An obstacle radar hangs on a near-upright 2.4 mm ASA wall at the front of a survey boat, and its two screws need a hold behind that wall. The datum is the centre of the 12 mm hole for its cable socket. The M3 screws stand 45 mm to each side on the same level and reach 4.6 mm past the wall. A sponge seal, 110 x 24 mm, lies between radar and wall and is squeezed from 1.5 to 1 mm. The radar weighs 110 g: about 3 N in a 3 g shock, besides the sponge's push. Spray hits this wall all day, so the screws must not open a way in. One a boat, 200 a year.

One bar across both screws is better here than two small plates. It ties them together and stiffens the 90 mm of thin wall between them, where the sponge pushes and a hole weakens it.

The bar is 102 x 20 mm, of 8 mm 5052, cut by laser and then drilled, tapped and anodised. It is bonded to the wall, so the radar can be changed from outside with nobody holding a nut.

The 12 mm bore matches the wall's hole and leaves 4 mm of metal above and below it. The screws sit 6 mm from the ends. Their threads are 5.5 mm deep and blind: the screws enter 4.6 mm, and spray that gets past a head goes no further.

The part in FreeCAD (millimetres):

```python
"""Radar backing."""

import FreeCAD as App
import Part
from FreeCAD import Vector

RADAR_SCREWS = (45, -7)
RADAR_HOLE = 12
BACKING_T, BACKING_TAP = 8, 5.5  # bonded behind the deck while their fittings' waxed screws hold them in place; their holes are blind, and let no water in
RADAR_BACKING = (102, 20)
SIDES = (-1, 1)  # port, starboard
RADAR_HOLES = [(side * RADAR_SCREWS[0], RADAR_SCREWS[1]) for side in SIDES]
RADAR_TAPS = [(x, 0) for x, _ in RADAR_HOLES]
length, width = RADAR_BACKING
plate = Part.makeBox(length, width, BACKING_T, Vector(-length / 2, -width / 2, 0))
corners = [e for e in plate.Edges if abs(e.CenterOfMass.z - BACKING_T / 2) < 0.001]
plate = plate.makeFillet(5, corners)
bore = RADAR_HOLE
screws = RADAR_TAPS

block = plate.cut(Part.makeCylinder(bore / 2, BACKING_T))
for x, y in screws:
    block = block.cut(Part.makeCylinder(3 / 2, BACKING_TAP, Vector(x, y, 0)))

result = block
Part.show(result)
```
